Inside a pneumatic gripper, this part turns 4 mm of piston stroke into 2.5 mm of travel at each of two jaws, pushing with up to 290 N and pulling with 130 N for 10 million cycles. Heights are from the housing's jaw face with the jaws open: each jaw has a T-slot leaning 32° from the stroke axis, 6 mm wide behind a 3.3 mm mouth, with its bearing faces 3.17 and 5.78 mm and the back of its lips 0.35 mm, measured square to the slot, from a point on the axis at 0.9 mm; a cover lies at 0.6 mm, and the channel's roof at 9.1 mm must be cleared after the stroke. Above, the part slides in a sealed 5 mm hole from 9.1 to 15 mm and ends in a 5 mm seat of the piston, 18 mm up, where an M3 screw pulls it tight; 1,000 a year.

Sliding under load for millions of strokes calls for a hard surface on a tough core: 16MnCr5, case-hardened. The rod is turned from bar, the head is milled, and the rod and slides are ground.

The head is a roof with a T-slide on each slope, so flat faces both push and pull. Each slide is 5.8 mm wide and 2.55 mm thick, with 0.03 mm of play per face, on a 3 mm web. The push puts 290 / (2 sin 32°) = 274 N on about 20 mm² of each slide, or 14 MPa.

The head is 4 mm high. Raised by the stroke, it ends at 8.9 mm, 0.2 mm below the roof. The slides' ends are chamfered to find their slots.

The rod is 4.94 mm across, with a relief at its foot for the grinding wheel, and a 0.6 mm taper at its end that spares the seals. Its end is tapped M3, 6 mm deep.

The part in CadQuery (millimetres):

```python
"""Wedge hook; z = 0 is its apex, on the axis 0.9 mm above the housing's jaw face with the jaws open."""

from math import cos, radians, sin, tan
import cadquery as cq

EDGE = 0.2  # broken edges and hole mouths
LEAD_IN = 0.3
DRILL_POINT = 118
PITCH = {1.6: 0.35, 2: 0.4, 2.5: 0.45, 3: 0.5}
RUN_OUT = 2.5  # pitches drilled beyond a blind thread
BORE_FLOOR = 10.5
BOSS_H = 4.5
PISTON_LOW = 11
DISH_DEPTH = BORE_FLOOR + BOSS_H - PISTON_LOW
REGISTER_DEPTH = 3
PISTON_SCREW_M = 3
WEDGE_ANGLE, WEDGE_Z, WEDGE_L, WEDGE_W, WEDGE_H = 32, 0.9, 17.6, 5.8, 4
CORE_FACE, SLIDE_INNER, SLIDE_OUTER, WEB_W = 0.15, 3.2, 5.75, 3
ROD_D, ROD_THREAD_DEPTH, RELIEF_D, RELIEF_W = 4.94, 6, 4.6, 0.9
ROD_TOP = PISTON_LOW + DISH_DEPTH + REGISTER_DEPTH - WEDGE_Z
SIDES = (-1, 1)


def turned(points, z=0):
    """A solid of revolution about z, from a closed list of (radius, z)."""
    return cq.Workplane("XZ", origin=(0, 0, z)).polyline(points).close().revolve(360, (0, 0), (0, 1))


def core_hole(size, depth):
    """Diameter and depth of the tap drill under a blind thread."""
    return size - PITCH[size], depth + RUN_OUT * PITCH[size]


def tapped(size, depth, z, mouth=EDGE):
    """A blind tapped hole."""
    core_d, core_depth = core_hole(size, depth)
    tip = core_d / 2 / tan(radians(DRILL_POINT / 2))
    return turned([(0, 0), (size / 2 + mouth, 0), (size / 2, -mouth), (size / 2, -depth),
                   (core_d / 2, -depth), (core_d / 2, -core_depth), (0, -core_depth - tip)], z)


def slide_plane(apex=(0, 0, 0)):
    """Square to the right-hand slide of the wedge: x out through the slide's faces, z along it."""
    a = radians(WEDGE_ANGLE)
    return cq.Plane(origin=apex, xDir=(cos(a), 0, -sin(a)), normal=(sin(a), 0, cos(a)))


def slide_x(face, z):
    """Where a face of the slide lies, at z over the apex."""
    return face / cos(radians(WEDGE_ANGLE)) + z * tan(radians(WEDGE_ANGLE))


# roof-shaped head
foot, tip = slide_x(SLIDE_OUTER, 0), WEDGE_L / 2
head = (
    cq.Workplane("XZ")
    .polyline([(0, 0), (foot, 0), (tip, (tip - foot) / tan(radians(WEDGE_ANGLE))), (tip, WEDGE_H), (0, WEDGE_H)])
    .close()
    .extrude(WEDGE_W / 2, both=True)
)
# a groove on each side leaves a T-slide on a web
grooves = (
    cq.Workplane(slide_plane())
    .pushPoints([((CORE_FACE + SLIDE_INNER) / 2, j * (WEB_W + WEDGE_W) / 2) for j in SIDES])
    .rect(SLIDE_INNER - CORE_FACE, WEDGE_W)
    .extrude(WEDGE_L, both=True)
)
head = head.cut(grooves)
head = head.edges("|X").edges(">Z").edges(">X").chamfer(LEAD_IN)  # the slide's lead-in
head = head.mirror("YZ", union=True)

# rod, with a grinding relief and a lead-in for its seals
r, neck = ROD_D / 2, WEDGE_H + RELIEF_W
rod = turned([(0, WEDGE_H), (RELIEF_D / 2, WEDGE_H), (RELIEF_D / 2, neck), (r, neck),
              (r, ROD_TOP - 2 * LEAD_IN), (r - LEAD_IN, ROD_TOP), (0, ROD_TOP)])

result = head.union(rod).cut(tapped(PISTON_SCREW_M, ROD_THREAD_DEPTH, ROD_TOP, mouth=EDGE / 2))
```
